This drone needs 5,000 floor plates a year for its frame, wetted by fertiliser; points are x/y in mm from its centre, x aft. It takes M4 beam screws at −204/±152, −148/±152, −100/±152, 71.4/±146.7, 130.1/±134.2, 184.8/±122.6, 243.5/±110.1, −140/±50 and 96/±50, M4 equipment screws at −396/±28, −356/±92, −151/0, −72/±112, −72/±130, 291/±26 and 291/±54, M3 standoffs at −354/±68 and −304/±68, 40 mm cable rings at −182/0, 20 mm ones at −166/±40 and 180/98, cable ties at 56/±111, −108/±118, −198/±48 and −196/±96, and screwdrivers at −318/±96 and −150/±132. A tank passes at −126 to 86/±102 and a battery at 112 to 282/±77; arm clamps start at −221.4/±103.4, 52° off the nose, and −38.9/±140.6, 35° off the tail, each with four M5 bolts on 46×55 mm centred 35 mm along, an M5 key 35 (left) or 52 mm (right) along, and 209 N of lift up to 780 mm out, shared with a plate 62 mm higher.

The arms set the load. 209 N acting 745 mm from the middle of a clamp's bolts is 156 N·m, which the two plates, 62 mm apart, take as 2.5 kN each in their own plane. Shared by four M5 bolts in 2 mm of metal, that bears with 63 MPa, which 6061-T6 carries easily. Carbon plate would save mass but costs more.

The plate is flat, so a laser cuts outline, windows and holes in one setting. The outline swells beside the tank to reach the clamp bolts and narrows toward nose and tail. The tank's window has 12 mm corners and the battery's 6 mm, so that no sharp corner starts a crack. M4 screws get 4.5 mm holes and M5 screws 5.5 mm, which take up the drilling tolerance of beams and clamps. Each cable tie passes through two 4 mm holes, 8 mm apart. Rubber rings in the cable holes spare what passes through them, and the plate is anodised against fertiliser salts.

CAD program (build123d, mm):

```python
"""Lower deck."""

import math
from build123d import *

ROTOR_X, ROTOR_Y, ARM_Z = 600, 588, 285
FRONT_SWEEP, REAR_SWEEP = 52, 35  # arms, from the long axis
FRONT_REACH, REAR_REACH = 615, 780  # rotor axis to the tube's inner end
CORNERS = [("front left", -1, -1, 123), ("front right", -1, 1, 83), ("rear right", 1, 1, 130), ("rear left", 1, -1, 55)]  # name, end, side, propeller angle
DRAFT = 1.5
DECK_T, FRAME_GAP, FRAME_Y = 2, 60, 160
TANK_R = 12
HOOD_BOSSES = [(x, s * y) for x, y in ((-318, 96), (-150, 132)) for s in (-1, 1)]
RADAR_SCREWS = [(-396, s * 28) for s in (-1, 1)]
TRAY_SCREWS = [(-356, s * 92) for s in (-1, 1)]
DECK_WAIST = [(-300, 113), (-296, 137), (-237, 184), (-218, FRAME_Y), (-68, FRAME_Y), (-62, 170), (0, 214), (43, 153)]
LOWER_DECK = [(-426, 40), (-388, 100), (-340, 109), *DECK_WAIST[:-1], (42, 161.5), (258, 115.5), (300, 84)]
BELLY_WINDOW = (-126, 86, 102)
BATTERY_WINDOW = (112, 282, 77)
BEAM_FLANGE = 5
BEAM_SCREW_LINE = 8
SIDE_BEAM_X = -140
SIDE_BEAM_SCREWS = (-64, -8, 40)
TAIL_AT = (158, 131)
TAIL_YAW = 12
TAIL_SPLAY = 11
TAIL_BEAM_SCREWS = (-88, -28, 28, 88)
CROSS_BEAM_X = (-132, 88)
CROSS_BEAM_SCREWS = (-50, 50)
DECK_GROMMETS = [(-182, 0, 40), (-166, -40, 20), (-166, 40, 20), (180, 98, 20)]  # place, hole
TIES = {"aft": (56, 111, 180), "waist": (-108, 118, 188), "fore": (-198, 48, 208), "hose": (-196, 96, 170)}  # place and heading on the right side
CLAMP_L = 70
CLAMP_BOLT_Y = 27.5
CLAMP_BOLTS = [(CLAMP_L / 2 + a * 23, b * CLAMP_BOLT_Y) for a in (-1, 1) for b in (-1, 1)]
ROOT_KEY_AT = {-1: 35, 1: 52}  # left and right, so that no arm fits the wrong side
BRACKET_SCREWS = [(-72, s * y) for y in (112, 130) for s in (-1, 1)]
STAY_X = -151
CRADLE_SCREWS, TERRAIN_SCREWS = [(291, s * 54) for s in (-1, 1)], [(291, s * 26) for s in (-1, 1)]
BOARD_POSTS = [(x, s * 68) for x in (-354, -304) for s in (-1, 1)]
HEADINGS = [side * (REAR_SWEEP if end > 0 else 180 - FRONT_SWEEP) for _, end, side, _ in CORNERS]
ARMS = [Pos(end * ROTOR_X, side * ROTOR_Y, ARM_Z) * Rot(0, 0, heading) for heading, (_, end, side, _) in zip(HEADINGS, CORNERS)]
ROOTS = [arm * Pos(-(REAR_REACH if end > 0 else FRONT_REACH), 0, 0) for arm, (_, end, _, _) in zip(ARMS, CORNERS)]
SIDE_BEAMS = [Pos(SIDE_BEAM_X, side * FRAME_Y, ARM_Z) * Rot(0, 0, 90 + side * 90) for side in (-1, 1)]
TAIL_BEAMS = [Pos(TAIL_AT[0], side * TAIL_AT[1], ARM_Z) * Rot(0, 0, 90 + side * (90 - TAIL_YAW)) for side in (-1, 1)]
CROSS_BEAMS = [Pos(x, 0, ARM_Z) * Rot(0, 0, -math.copysign(90, x)) for x in CROSS_BEAM_X]
BRIDGES = {(name, side): Pos(x, side * y, 0) * Rot(0, 0, side * heading) for name, (x, y, heading) in TIES.items() for side in (-1, 1)}


def point(place, x=0, y=0, z=0):
    return [round(v, 3) for v in (place * Pos(x, y, z)).position]


def lean(height, angle=DRAFT):
    return abs(height) * math.tan(math.radians(angle))


def mirrored(half):
    """A closed outline from its points on one side of the first axis."""
    return [*half, *((u, -v) for u, v in reversed(half) if v)]


def rectangle(u0, u1, v0, v1):
    return [(u0, v0), (u1, v0), (u1, v1), (u0, v1)]


def outline(points, plane=Plane.XY, r=0):
    with BuildSketch(plane) as sketch:
        Polygon(*points, align=None)
        if r:
            fillet(sketch.vertices(), r)
    return sketch.sketch


def level(z):
    return Plane.XY.offset(z)


def slab(points, z0, z1, r=0, mode=Mode.ADD):
    extrude(outline(points, level(z0), r), z1 - z0, dir=(0, 0, 1), mode=mode)


def posts(points, d, z0, z1, angle=0, plane=Plane.XY, mode=Mode.ADD):
    """Round bosses of diameter d at z0, which widen toward z1 by the draft angle."""
    radii = (d / 2, d / 2 + lean(z1 - z0, angle))[::1 if z1 > z0 else -1]
    with Locations(*(plane.location * Pos(p[0], p[1], (z0 + z1) / 2) for p in points)):
        if angle:
            Cone(*radii, abs(z1 - z0), mode=mode)
        else:
            Cylinder(d / 2, abs(z1 - z0), mode=mode)


def bores(points, d, z0, z1, angle=0, plane=Plane.XY):
    posts(points, d, z0, z1, angle, plane, Mode.SUBTRACT)


def flange_screws(stations, face, splay=0):
    """Where the upper (1) or lower (-1) deck is screwed to a beam."""
    return [(u, BEAM_SCREW_LINE + face * lean((FRAME_GAP - BEAM_FLANGE) / 2, splay), face * FRAME_GAP / 2) for u in stations]


def deck_screws(face):
    """Side beams first, then tail beams, then cross beams."""
    rows = [*((b, [-side * u for u in SIDE_BEAM_SCREWS], 0) for b, side in zip(SIDE_BEAMS, (-1, 1))), *((b, TAIL_BEAM_SCREWS, TAIL_SPLAY) for b in TAIL_BEAMS), *((b, CROSS_BEAM_SCREWS, 0) for b in CROSS_BEAMS)]
    return [point(place, *at)[:2] for place, stations, splay in rows for at in flange_screws(stations, face, splay)]


def window(front, rear, half_width):
    return rectangle(front, rear, -half_width, half_width)


ROOT_BOLTS = [point(root, *at)[:2] for root in ROOTS for at in CLAMP_BOLTS]
ROOT_KEYS = [point(root, ROOT_KEY_AT[side])[:2] for root, (_, _, side, _) in zip(ROOTS, CORNERS)]
TIE_HOLES, TIE_HOLE_D = [point(bridge, 0, s * 4) for bridge in BRIDGES.values() for s in (-1, 1)], 4  # bridges for cable ties

with BuildPart() as deck:
    slab(mirrored(LOWER_DECK), 0, DECK_T, 4)
    slab(window(*BELLY_WINDOW), 0, DECK_T, TANK_R, Mode.SUBTRACT)
    slab(window(*BATTERY_WINDOW), 0, DECK_T, 6, Mode.SUBTRACT)
    bores(deck_screws(-1) + RADAR_SCREWS + TRAY_SCREWS + BRACKET_SCREWS + [(STAY_X, 0)] + CRADLE_SCREWS + TERRAIN_SCREWS, 4.5, 0, DECK_T)
    bores(ROOT_BOLTS + ROOT_KEYS, 5.5, 0, DECK_T)
    bores(BOARD_POSTS, 3.4, 0, DECK_T)
    bores(HOOD_BOSSES, 12, 0, DECK_T)  # a driver reaches the hood's screws
    bores(TIE_HOLES, TIE_HOLE_D, 0, DECK_T)
    for x, y, d in DECK_GROMMETS:
        bores([(x, y)], d, 0, DECK_T)

result = deck.part
```
